Background: a link pushes on the lower end of a rover's wheel carrier, through a pin held in both of the carrier's side plates.

1. The plates are 10 mm thick and 108 mm apart inside. The left one has a 9 mm hole, the right one a 16 mm bore.
2. The link runs beside the right plate on a 16 mm bush, 12 mm long. It needs 0.2 mm of play at each side.
3. The link pushes with up to 12 kN, square to the pin, and rocks by 60 degrees either way.
4. The right plate is fitted last, sideways over the pin.
5. A drive comes within 36 mm of the pin's axis.
6. 16 a year, in dust.

Link and right plate share one plain 16 mm pin, turned to 15.96 all along, that runs from the left plate's inner face to the right plate's outer face. The right plate then slides on last, over a 1 mm chamfer. A loose aluminium tube of 20 x 1.8 mm, 95.6 mm long, lies on the pin between left plate and bush. It ends 12.4 mm from the right plate and gives the bush its play. At the left the pin butts against its plate and is drawn up by an M8 screw, 18 mm deep.

The link pushes 11.2 mm from the middle of the right plate, on a span of 113 mm. The moment is 12,000 x 11.2 x 101.8 / 113 = 121 N m, or 303 MPa in the pin. That rules out 6061-T6, which yields at about 276. 7075-T6, at about 500, would carry it once, but bears only some 160 in endless bending to and fro. The pin is therefore of 42CrMo4, hardened and tempered to yield at 750 MPa or more, 2.5 times the stress. As turned, it bears some 350 to and fro.

A 22 mm body with a shoulder for the bush would save the tube, but it puts a step beside the link. The moment there is 12,000 x 11.2 x 95.6 / 113 = 114 N m, or 285 MPa, and even with the 0.2 mm radius that a tool leaves, the notch raises this about 2.7 times, to some 770 MPa. Even in this steel, such a pin would crack there under repeated load.

The model of the pin, in CadQuery, without the tube:

```python
"""Knee pin, of 42CrMo4 and with no step where the link bends it. It enters the right plate and is screwed to the left one; a loose tube keeps the link's play. z runs along the pin toward the right plate, from midway between the plates."""

import cadquery as cq

PITCH = {3: 0.5, 4: 0.7, 5: 0.8, 6: 1, 8: 1.25}
LEAD_IN = 0.4
SLIP = 0.04
LINK_IN = 100
CUP_LEN = 18
STUB_T = 9
LONG_NECK = 9
KNUCKLE_T = 10
KNUCKLE_IN = LINK_IN - CUP_LEN - LONG_NECK - STUB_T - KNUCKLE_T
PIN_D = 16


def tap_blind(body, face, m, depth):
    body = body.faces(face).workplane().hole(m, depth)
    return body.faces(face).workplane().hole(m - PITCH[m], depth + 2 * PITCH[m])


end = KNUCKLE_IN + KNUCKLE_T
part = (
    cq.Workplane("XY", origin=(0, 0, -KNUCKLE_IN))
    .circle((PIN_D - SLIP) / 2)
    .extrude(KNUCKLE_IN + end)
    .faces("<Z").chamfer(LEAD_IN)
    .faces(">Z").chamfer(1)
)
part = tap_blind(part, "<Z", 8, 18)

result = part
```
